The case guides a door latch in its 25.4 mm edge bore and ties the latch's works to its front; 100,000 a year, in damp wood. Measured from the knob axis along the bolt, with x across the door's thickness, it guides a 22 mm bolt and holds a 22 mm ring, 3.3 mm thick, with its front face at 31 mm, whose two horns reach out to the rear within a band 12 mm wide and 10.9 mm in radius. Between the horns a flat tail, 2 mm thick and up to 8.2 mm high, runs out to the rear and draws the bolt. The front's back plate lies from 66 to 68 mm, with a 25.1 mm hole and two seats countersunk from 4 to 7 mm at x = -4.6, y = ±9.3 mm, and must rock 3.6 degrees each way about the line x = -5.5 mm at 68 mm; a blade may push the works inward with 100 N, and a forced knob may push the ring up or down with 1.4 kN.

The bore leaves 1.7 mm on each side of the bolt for wall and play. I take 1.2 mm of DC01, drawn as a cup 24.6 mm outside and 22.2 mm inside. A drawn cup has no seam for the bolt to catch on, and its floor backs the ring. The wood around the wall backs it against the 1.4 kN sideways.

The floor has one window, 12.3 mm wide, for the horns and the tail that slides between them. Two tongues driven 0.6 mm inward at 31 mm lock the ring against the floor, without screws.

The mouth is cut to a ridge at x = -5.5 mm, falling away by 3.6 degrees on both sides, so the front rocks on it and stops on the slopes. Two trunnions are swaged outward into the back plate's seats after the case is in the plate. They hold the two together and still let them rock. Tumbling removes raw edges before zinc plating.

The part in OpenSCAD (millimetres):

```openscad
// Latch case. The front rocks on the ridge of its mouth; there two trunnions are swaged out into the back plate's seats.

$fn = 96;
eps = 0.01;

BACKSET = 70;
THROW = 12.7;  // the bolt stands at the full 1/2 inch throw of ANSI A156.2
FRONT_T = 2;
CASE_D = 24.6;
CASE_BACK = 26.5;
CASE_T = 1.2;
STAKE_DEPTH = 0.6;
STAKE_L = 2.6;
ROCK = 3.6;  // for doors bevelled 1/8 in 2 inches
ROCK_X = -5.5;
TRUNNION_R = 10.4;
TRUNNION_ANGLE = 116;
TRUNNION_SEAT = [4, 7];
HORN_HALF = 6;
HORN_R = 10.9;
RING_FACE = 31;
BOLT_TIP = BACKSET + THROW;
FRONT_AT = BACKSET - FRONT_T;
CASE_BORE = CASE_D - 2 * CASE_T;
CASE_FLOOR = CASE_BACK + CASE_T;
RING_EDGE = CASE_FLOOR + CASE_T;

module tongue(radius, z, half, angle) {
    rotate([0, 0, angle - half])
        rotate_extrude(angle = 2 * half)
            polygon([
                [radius + eps, z],
                [radius - STAKE_DEPTH, z],
                [radius + eps, z + STAKE_L * (1 + eps / STAKE_DEPTH)]
            ]);
}

// Tongues driven in from a tube of inside radius r: each is cut at z and spans half degrees to either side.
module stakes(r, t, z, half, angles) {
    difference() {
        union() {
            children();
            for (angle = angles) tongue(r, z, half, angle);
        }
        for (angle = angles) tongue(r + t, z, half, angle);
    }
}

TRUNNIONS = [for (side = [1, -1]) [TRUNNION_R * cos(TRUNNION_ANGLE), side * TRUNNION_R * sin(TRUNNION_ANGLE)]];

// Cones of radius r at the front, carried on past it.
module trunnion_cones(r, past) {
    for (p = TRUNNIONS)
        translate([p[0], p[1], FRONT_AT - r])
            cylinder(h = r + past, r1 = 0, r2 = r + past);
}

// The band across the case's floor in which the two horns stand.
module horn_plan(play = 0) {
    intersection() {
        circle(HORN_R + play);
        square([2 * (HORN_HALF + play), CASE_D], center = true);
    }
}

// A round plug from z = back to z = top, its back edge rounded.
module plug(r, back, top, fillet) {
    rotate_extrude()
        polygon(concat(
            [[0, back]],
            [for (a = [-90 : 3.75 : 0]) [r - fillet + fillet * cos(a), back + fillet + fillet * sin(a)]],
            [[r, top], [0, top]]
        ));
}

RIDGE_DROP = CASE_D * tan(ROCK);

outer = TRUNNION_SEAT[1] / 2 - 0.2;

module case_shell() {
    difference() {
        union() {
            plug(CASE_D / 2, CASE_BACK, FRONT_AT + eps, 2 * CASE_T);
            trunnion_cones(outer, eps);
        }
        plug(CASE_BORE / 2, CASE_FLOOR, FRONT_AT + 2 * eps, CASE_T);
        trunnion_cones(outer - CASE_T * sqrt(2), 2 * eps);
    }
}

module horn_slot() {
    translate([0, 0, CASE_BACK - 1])
        linear_extrude(RING_EDGE - CASE_BACK + 1)
            horn_plan(0.15);
}

ridge = [
    [ROCK_X - CASE_D, FRONT_AT - RIDGE_DROP],
    [ROCK_X, FRONT_AT],
    [ROCK_X + CASE_D, FRONT_AT - RIDGE_DROP],
    [ROCK_X, BOLT_TIP]
];

difference() {
    stakes(CASE_BORE / 2, CASE_T, RING_FACE, 15, [0, 180])  // they hold the mounting ring on the floor
        case_shell();
    horn_slot();
    rotate([90, 0, 0])
        linear_extrude(2 * CASE_D, center = true)
            polygon(ridge);
}
```
